This part joins the handle of a toy broom to its bristles. The handle is a tube, 9.3 mm outside and 7.1 mm inside, on the upright centre line; its end stands 13 mm above the broom's lower face and must be held over 7 mm of length. From below comes a plate with the bristles, 38.6 × 11 mm at its lower face with 4 mm corners and 4.2 mm thick, which narrows upward by 1° a side and has to finish flush. Both joints are permanent, made by hand without welding. A child may push 20 N sideways on the bristles. The complete broom may weigh 20 g, because a toy robot's hand has to hold it up.

Both neighbours are pushed in and cemented, so the piece is two sockets back to back. Underneath, a pocket of 38.8 × 11.2 mm and 4.2 mm depth takes the plate, with 0.1 mm all round for cement. The body round it is 45 × 15.4 mm at its foot and rounds off to 35 × 13.2 mm over 6 mm of height. That leaves about 2 mm beside the plate on its long sides and 1.8 mm above it. At the two ends the wall is 3.1 mm at the foot, but the rounding thins it to about 0.7 mm at the pocket's upper edge. That thin line is short, the rim beyond it fills from the long sides, and the cemented plate backs it.

A neck of 12.3 mm rises to 20 mm above the lower face. Its bore tapers from 9.5 to 9.36 mm over 7 mm, which centres the handle as it goes home on a shoulder. Below the shoulder the bore continues at about 7.5 mm to keep the neck from becoming a thick lump, and stops 2 mm above the pocket. A 0.8 mm radius eases the corner where the neck meets the body and the push bends it.

It is injection moulded in turquoise ABS, parted at the lower edge, and draws straight up and down.

CAD program (FreeCAD, mm):

```python
"""Broom back. z runs up the handle from the centre of its round top, so the broom's lower face is at z = -83."""

from math import radians, sqrt, tan
import FreeCAD as App
import Part
from FreeCAD import Vector

DRAFT, RIB_DRAFT = 1, 0.6
HANDLE_D = 9.3
BROOM_SOCKET_D, BROOM_SOCKET_Z, BROOM_SOCKET_DEPTH, BROOM_BACK_Z = 12.6, -63, 7, -83
BROOM_BACK_ROWS = [(0, 45, 15.4), (2, 44, 15.2), (4.4, 40.5, 14.4), (6, 35, 13.2)]  # height, length, width
TUFT_PLATE = (38.6, 11, 4.2)
SOCKET_TOP = Vector(0, 0, BROOM_SOCKET_Z)
DOWN = Vector(0, 0, -1)


def slope(angle):
    return tan(radians(angle))


def round_boss(d, length, draft=RIB_DRAFT):
    """A boss or a cored hole, d across where it starts; it widens by the draft."""
    return Part.makeCone(d / 2, d / 2 + length * slope(draft), length, SOCKET_TOP, DOWN)


def rounded_rectangle(length, width, radius, z):
    """A wire centred on the z axis, at height z."""
    x, y = length / 2, width / 2
    r, m = radius, radius * (1 - sqrt(0.5))
    corners = [
        (Vector(x - r, -y, z), Vector(x - m, -y + m, z), Vector(x, -y + r, z)),
        (Vector(x, y - r, z), Vector(x - m, y - m, z), Vector(x - r, y, z)),
        (Vector(-x + r, y, z), Vector(-x + m, y - m, z), Vector(-x, y - r, z)),
        (Vector(-x, -y + r, z), Vector(-x + m, -y + m, z), Vector(-x + r, -y, z)),
    ]
    edges = []
    for i, corner in enumerate(corners):
        edges.append(Part.Arc(*corner).toShape())
        edges.append(Part.LineSegment(corner[2], corners[(i + 1) % 4][0]).toShape())
    return Part.Wire(edges)


rows = [
    rounded_rectangle(length, width, 0.4 * width, BROOM_BACK_Z + height)
    for height, length, width in BROOM_BACK_ROWS
]
back = Part.makeLoft(rows, True, False, False, 8)
back = back.fuse(round_boss(BROOM_SOCKET_D - 0.3, BROOM_SOCKET_Z - BROOM_BACK_Z - 4))
# The boss's top rim and its foot on the back
rims = [e for e in back.Edges if isinstance(e.Curve, Part.Circle) and e.isClosed()]
back = back.makeFillet(0.8, rims)

# Seat for the handle, and coring below it
back = back.cut(Part.makeCone(HANDLE_D / 2 + 0.1, HANDLE_D / 2 + 0.03, BROOM_SOCKET_DEPTH, SOCKET_TOP, DOWN))
back = back.cut(round_boss(HANDLE_D - 1.6, BROOM_SOCKET_Z - BROOM_BACK_Z - TUFT_PLATE[2] - 2, -RIB_DRAFT))

# Pocket for the tuft plate, narrowing upwards by the draft
length, width, inset = TUFT_PLATE[0] + 0.2, TUFT_PLATE[1] + 0.2, TUFT_PLATE[2] * slope(DRAFT)
pocket = Part.makeLoft([
    rounded_rectangle(length, width, 4.1, BROOM_BACK_Z),
    rounded_rectangle(length - 2 * inset, width - 2 * inset, 4.1 - inset, BROOM_BACK_Z + TUFT_PLATE[2]),
], True, True)
back = back.cut(pocket)

result = back
Part.show(result)
```
